- Upper half of the clamp that holds a drone's motor pod on its arm; each craft has six, so 360 a year.
- Datum: arm axis and motor axis. The arm is a 14 mm tube ending 30 mm inboard of the motor. Wires leave its end.
- The lower half ends level with the tube's axis and grips from 30 to 58 mm inboard. From 27.8 mm inboard towards the motor, its wall rises 3 mm above the axis.
- Screws, 11.2 mm either side of the arm: 2.2 mm tapping screws 53.5 mm inboard, and M2 × 18 screws 32.5 mm inboard that also hold a cover below. All heads must bear 4.5 mm above the tube's axis.
- A motor plate begins 27.5 mm inboard.
- In hanging pods, thrust of 14 N levers the tube against this piece with 29 N at the tube's end.
- Outdoors, with vibration.

The cap has to squeeze the tube, not merely cover it. So it starts 0.5 mm above the tube's axis, and the screws draw that gap down until the 14 mm bore grips.

The 29 N comes at the tube's end, and the M2 pair stands only 2.5 mm from there. The load lies just outside both pairs, so by lever the M2 pair takes all of it and 3 N more, 32 N, while the tapping pair keeps the far end shut. Bosses at all four screws end 4.5 mm above the axis, where the heads must bear. A rib along each side joins front and rear bosses, which stiffens the edge between the screws.

The piece stops 28.1 mm inboard, 0.3 mm short of the lower half's wall and 0.6 mm short of the motor plate, and a 9 mm wide notch there clears the wires. Scallops beside the tapping screws make room for their heads.

It is printed in PA12 powder: rounded bore, bosses and scallops come in one go, with no tool to pay off.

The part in FreeCAD (millimetres):

```python
"""Collar cap."""

import FreeCAD as App
import Part
from FreeCAD import Vector

TUBE_D = 14
M2_CLEAR = 2.3
SPLIT = 0.5
FRAME_TOP = 3
FRAME_BACK = -27.8
MOTOR_PLATE_T = 1.52
MOTOR_SEAT = FRAME_TOP + MOTOR_PLATE_T
COLLAR_FROM, COLLAR_SIZE, COLLAR_FLAT, COLLAR_RING, TUBE_END = -58, 18, 8.4, 1.5, -30
COLLAR_SCREWS = (-53.5, -32.5)
COLLAR_SIDE = 11.2
BOSS_R = 2.9
COLLAR_RIB, COLLAR_SCALLOP_D = [(8.5, 4.2), (11, 2.6)], 6.4  # a rib runs along each side of the split


def about_y(half):
    """A closed outline from its half on the +x side."""
    return half + [(-x, y) for x, y in half[::-1]]


def pair(x, y):
    return [(x, y), (x, -y)]


def pins(d, points, start, end):
    """Upright round pins between two heights."""
    return [Part.makeCylinder(d / 2, end - start, Vector(x, y, start)) for x, y in points]


def rod(d, start, end):
    """A cylinder along the tube's axis, its seam level with the split."""
    cylinder = Part.makeCylinder(d / 2, end - start)
    cylinder.Placement = App.Placement(Vector(start, 0, 0), App.Rotation(Vector(1, 1, 1), 120))
    return cylinder


def prism(points, direction):
    return Part.Face(Part.makePolygon(points + points[:1])).extrude(direction)


def bar(points, start, end):
    """A (y, z) outline extruded along the tube."""
    return prism([Vector(start, y, z) for y, z in points], Vector(end - start, 0, 0))


def block(x, y, z):
    """A box between pairs of limits."""
    return Part.makeBox(x[1] - x[0], y[1] - y[0], z[1] - z[0], Vector(x[0], y[0], z[0]))


def span(size, middle=0):
    return middle - size / 2, middle + size / 2


def octagon(width, height, flat):
    return about_y([(flat / 2, -height / 2), (width / 2, -flat / 2), (width / 2, flat / 2), (flat / 2, height / 2)])


def collar():
    """The tube collar, before it is split and bored."""
    body = bar(octagon(COLLAR_SIZE, COLLAR_SIZE, COLLAR_FLAT), COLLAR_FROM + COLLAR_RING, FRAME_BACK)
    ring = rod(COLLAR_SIZE + 1.6, COLLAR_FROM, COLLAR_FROM + COLLAR_RING)
    ribs = bar(about_y([(y, -z) for y, z in COLLAR_RIB] + COLLAR_RIB[::-1]), *COLLAR_SCREWS)
    scallops = pins(COLLAR_SCALLOP_D, pair(COLLAR_SCREWS[0], COLLAR_SIDE), MOTOR_SEAT, COLLAR_SIZE)
    return body.multiFuse([ring, ribs]).removeSplitter().cut(scallops)


def collar_bosses(x, bottom, top):
    a = Vector(x + BOSS_R, -COLLAR_SIDE, bottom)
    b = Vector(x + BOSS_R, COLLAR_SIDE, bottom)
    c = Vector(x - BOSS_R, COLLAR_SIDE, bottom)
    d = Vector(x - BOSS_R, -COLLAR_SIDE, bottom)
    slot = Part.Wire([
        Part.LineSegment(a, b).toShape(),
        Part.Arc(b, Vector(x, COLLAR_SIDE + BOSS_R, bottom), c).toShape(),
        Part.LineSegment(c, d).toShape(),
        Part.Arc(d, Vector(x, -COLLAR_SIDE - BOSS_R, bottom), a).toShape(),
    ])
    return Part.Face(slot).extrude(Vector(0, 0, top - bottom))


def collar_bore():
    return rod(TUBE_D, COLLAR_FROM, TUBE_END)


def make_collar_cap():
    end, top = FRAME_BACK - 0.3, COLLAR_SIZE / 2
    cap = collar().multiFuse([collar_bosses(x, 0, MOTOR_SEAT) for x in COLLAR_SCREWS]).removeSplitter()
    cap = cap.cut(block((COLLAR_FROM, 0), span(40), (-20, SPLIT)))
    profile = [(end, 0), (end, top - 2.4), (end - 3, top), (end - 3, top + 2), (0, top + 2), (0, 0)]
    cap = cap.cut(prism([Vector(x, -20, z) for x, z in profile], Vector(0, 40, 0)))
    cap = cap.cut(collar_bore())
    cap = cap.cut(block((TUBE_END, end), span(9), (0, FRAME_TOP)))
    cap = cap.cut(pins(M2_CLEAR, [at for x in COLLAR_SCREWS for at in pair(x, COLLAR_SIDE)], 0, MOTOR_SEAT))
    return cap.removeSplitter()


result = make_collar_cap()
Part.show(result)
```
